Design the turntable of a small camera head. It rides on a pan servo's horn and carries a second servo lying on its side. Heights count from the top of the pan servo's boss, on the pan axis, x forward, y left. The two-armed horn has a hub 7 mm across from 0.4 to 4.8 mm up, and a 1.2 mm blade at its top, with end holes 12.3 mm out and 1 mm holes 8.5 mm out. The second servo's shaft points right, 7.1 mm behind the axis and 11.85 mm up. Its case is up to 23 × 12.5 mm; its ears seat at y = 2.4, with holes at x = 12.5 and −15.5. Right of y = −8, stay below 5.6 mm, where a cradle swings. Loads are 0.18 N·m about the axis and a 10 N sideways knock 38 mm up. Yearly need: 2,000.

The knock governs. About the middle of the hub it makes some 360 N·mm, too much to leave to a thin horn blade. A collar under the deck lengthens the hub's bore to 3.2 mm, 2.6 of it gripping, so the pressure, averaged over the hub's width, peaks at 6 × 360 / (7 × 2.6²) = 46 MPa. Polycarbonate takes that. Six crush ribs keep the hub tight.

The deck is a cross 3.8 mm thick: one bar under the servo, and a tongue under each horn arm. The horn is sunk 0.7 mm, so low screw heads finish level with the deck and the servo can lie over them. Small bosses give each 1.4 mm screw 2.8 mm of grip.

Two uprights, 23.2 mm apart, take the ears; the case touches nothing else. Injection moulded, the part leaves the tool upward, except for the ear seats and their pilot holes, which face sideways and need one slide.

CAD program (build123d, mm):

```python
"""Pan platform. Carries the tilt servo on its side, over the sunk pan horn.

The origin is on the pan axis, 27.4 below the top of the pan servo's boss; +x is forward, +y is left.
"""

from build123d import *

DRAFT = 0.75
LEAD_IN = 0.3
SIDES = (1, -1)
SERVO_L = 22.5
SEAT_L, SEAT_W = 23.2, 12.7  # takes the largest tilt servo case, 23 x 12.5
SHAFT_OFFSET = 5.6  # from the middle of the case
EAR_Z = 15
EAR_PITCH = 28
EAR_XS = [side * EAR_PITCH / 2 - SHAFT_OFFSET for side in SIDES]
HORN_Z, HUB_Z = 30.2, 25.8  # outer face and foot of the hub, above the servo's bottom
HUB_D, HORN_T, HORN_ROOT_W, HORN_TIP_W = 7, 1.2, 5.8, 3.8
HORN_HOLES = [4.7 + 1.9 * k for k in range(6)]
PAN_HORN_ARMS, PAN_HORN_SCREWS = (-HORN_HOLES[4], HORN_HOLES[4]), (-HORN_HOLES[2], HORN_HOLES[2])
HORN_PLAY, RECESS_DRAFT = 0.15, 4  # round a horn in its recess, whose walls open to lead it in
COLLAR_D, HUB_BORE = 9.4, HUB_D + 0.1  # a collar takes the whole length of the hub, so that no moment bends the blade
CRUSH_RIBS, CRUSH_RIB_D, CRUSH = 6, 1, 0.05  # in its bore; they take up the scatter of both mouldings
HORN_SCREW_L = 4
EAR_PILOT = 1.7
HORN_PILOT = 1.2
TIP_ROOM = 0.8
PILLAR_H = 17
PAN_SERVO_Z = PILLAR_H - EAR_Z
PLATFORM_L, PLATFORM_Z, PLATFORM_T, PLATFORM_R, PLATFORM_EDGE_R = 32.6, 29.1, 3.8, 0.6, 0.3
PLATFORM_Y, PLATFORM_STEP_Y = (-1.3, 8.5), -5.4
PLATFORM_TOP = PLATFORM_Z + PLATFORM_T
PAN_HORN_FLOOR = PAN_SERVO_Z + HORN_Z - HORN_T  # the horn is sunk until its screw heads are level with the deck
HORN_BOSS_D = 3.4  # under the deck, so that each horn screw grips two diameters
TILT_X, TILT_Z, TILT_SERVO_Y = -7.1, PLATFORM_TOP + SEAT_W / 2, 17.4  # the tilt servo bears on its ears alone
PLATFORM_MID = TILT_X + SHAFT_OFFSET
TILT_EAR_XS = [TILT_X - x for x in EAR_XS]
TONGUE_W, TONGUE_Y, TONGUE_R, TONGUE_BLEND = 7.2, 16, 2.8, 3.2
UPRIGHT_Y, UPRIGHT_TOP, UPRIGHT_R = TILT_SERVO_Y - EAR_Z, 41.8, 2
UPRIGHT_W = (PLATFORM_L - SEAT_L) / 2
UPRIGHT_XS = [PLATFORM_MID + side * (SEAT_L + UPRIGHT_W) / 2 for side in SIDES]
UPRIGHT_CORE, UPRIGHT_CORE_H = (1.6, 3), 6.5
DECK_CORE, DECK_CORE_H, DECK_CORE_PITCH = (3.4, 6), 1.8, 18


def outline(corners):
    """A polygon through corners (x, y) or (x, y, radius)."""
    if sum(a[0] * b[1] - a[1] * b[0] for a, b in zip(corners, corners[1:] + corners[:1])) < 0:
        corners = corners[::-1]  # anticlockwise, so that the face looks up
    with BuildSketch() as sketch:
        with BuildLine():
            Polyline([corner[:2] for corner in corners], close=True)
        make_face()
        for x, y, *radius in corners:
            if radius:
                fillet(sketch.vertices().sort_by_distance((x, y, 0))[0], radius[0])
    return sketch.face()


def on_side(side, corners):
    return [(x, side * y, *radius) for x, y, *radius in corners]


def both_sides(corners):
    """The corners of the left half, followed by those of the right."""
    return corners + on_side(-1, corners)[::-1]


def box_corners(xs, ys, radius):
    return [(xs[0], ys[0], radius), (xs[1], ys[0], radius), (xs[1], ys[1], radius), (xs[0], ys[1], radius)]


def drafted(face, height, angle=DRAFT):
    """A prism on a face that narrows away from it; a negative angle widens it."""
    plane = Plane(face.face())
    with BuildPart() as prism:
        extrude(face, height)
        walls = prism.faces().filter_by(lambda wall: abs(wall.normal_at().dot(plane.z_dir)) < 0.5)
        draft(walls, plane, angle if height > 0 else -angle)
    return prism.part


def horn_outline(arms, grow=0.0):
    """The hub, with an arm along x to each end hole."""
    tip, root = HORN_TIP_W / 2 + grow, HORN_ROOT_W / 2 + grow
    with BuildSketch() as sketch:
        Circle(HUB_D / 2 + grow)
        for reach in arms:
            add(outline(both_sides([(0, root), (reach, tip)])))
            with Locations((reach, 0)):
                Circle(tip)
    return sketch.sketch


def horn_seat(arms, screws):
    """The room of a horn whose blade lies on z = 0: its recess, the ribbed bore for its hub and a pilot for each screw."""
    bore, mouth, depth = HUB_BORE / 2, HUB_D / 2 + HORN_PLAY, HORN_SCREW_L - HORN_T + TIP_ROOM
    with BuildPart() as seat:
        add(drafted(horn_outline(arms, HORN_PLAY), 2 * HORN_T, -RECESS_DRAFT))
        revolve(Plane.XZ * outline([(0, 0), (mouth, 0), (bore, -LEAD_IN), (bore, -depth), (0, -depth)]), Axis.Z)
        with BuildSketch(Plane.XY.offset(-LEAD_IN)):
            with PolarLocations((HUB_D + CRUSH_RIB_D) / 2 - CRUSH, CRUSH_RIBS):
                Circle(CRUSH_RIB_D / 2)
        extrude(amount=-depth, mode=Mode.SUBTRACT)
        with Locations([(r, 0) for r in screws]):
            Cylinder(HORN_PILOT / 2, depth, align=(Align.CENTER, Align.CENTER, Align.MAX))
    return seat.part


def platform_outline():
    """A deck along the tilt servo, crossed by a tongue under each arm of the horn."""
    right, left = PLATFORM_Y
    corners = []
    for side in SIDES:
        end, step, tongue = PLATFORM_MID + side * PLATFORM_L / 2, PLATFORM_MID + side * SERVO_L / 2, side * TONGUE_W / 2
        corners += [(tongue, -TONGUE_Y, TONGUE_R), (tongue, PLATFORM_STEP_Y, TONGUE_BLEND), (step, PLATFORM_STEP_Y, 1), (step, right, PLATFORM_R),
                    (end, right, PLATFORM_R), (end, left, PLATFORM_R), (tongue, left, TONGUE_BLEND), (tongue, TONGUE_Y, TONGUE_R)][::side]
    return outline(corners)


left, underside = PLATFORM_Y[1], Plane.XY.offset(PLATFORM_Z)
seats = Plane.XZ.offset(-UPRIGHT_Y)
horn_floor = Location((0, 0, PAN_HORN_FLOOR), (0, 0, 90))
with BuildPart() as platform:
    add(drafted(underside * platform_outline(), PLATFORM_T))
    fillet(platform.edges().group_by(Axis.Z)[-1], PLATFORM_EDGE_R)
    # round-topped uprights, with a flat seat and a pilot hole for each ear
    with BuildPart():
        with BuildSketch(underside):
            with Locations([(x, left) for x in UPRIGHT_XS]):
                RectangleRounded(UPRIGHT_W, left - UPRIGHT_Y + 1, PLATFORM_R, align=(Align.CENTER, Align.MAX))
        extrude(amount=UPRIGHT_TOP - PLATFORM_Z, taper=DRAFT)
        crowns = [box_corners((x - UPRIGHT_W / 2, x + UPRIGHT_W / 2), (0, UPRIGHT_TOP), UPRIGHT_R) for x in UPRIGHT_XS]
        extrude([seats * outline(crown) for crown in crowns], -left, mode=Mode.INTERSECT)
    with Locations([seats * Pos(x, TILT_Z) for x in TILT_EAR_XS]):
        CounterSinkHole(EAR_PILOT / 2, EAR_PILOT / 2 + LEAD_IN, left, 90)
    # coring under the uprights and the deck
    with BuildSketch(underside):
        with Locations([(x, (UPRIGHT_Y + left) / 2) for x in UPRIGHT_XS]):
            RectangleRounded(*UPRIGHT_CORE, PLATFORM_R)
    extrude(amount=UPRIGHT_CORE_H, taper=DRAFT, mode=Mode.SUBTRACT)
    with BuildSketch(underside):
        with Locations([(PLATFORM_MID + side * DECK_CORE_PITCH / 2, sum(PLATFORM_Y) / 2) for side in SIDES]):
            RectangleRounded(*DECK_CORE, PLATFORM_R)
    extrude(amount=DECK_CORE_H, mode=Mode.SUBTRACT)
    # collar, screw bosses and seat for the double horn
    with BuildSketch(underside):
        Circle(COLLAR_D / 2)
    extrude(amount=PAN_SERVO_Z + HUB_Z - PLATFORM_Z)
    with BuildSketch(underside):
        with Locations([(0, r) for r in PAN_HORN_SCREWS]):
            Circle(HORN_BOSS_D / 2)
    extrude(amount=PAN_HORN_FLOOR + HORN_T - HORN_SCREW_L - PLATFORM_Z)
    add(horn_floor * horn_seat(PAN_HORN_ARMS, PAN_HORN_SCREWS), mode=Mode.SUBTRACT)

result = platform.part
```
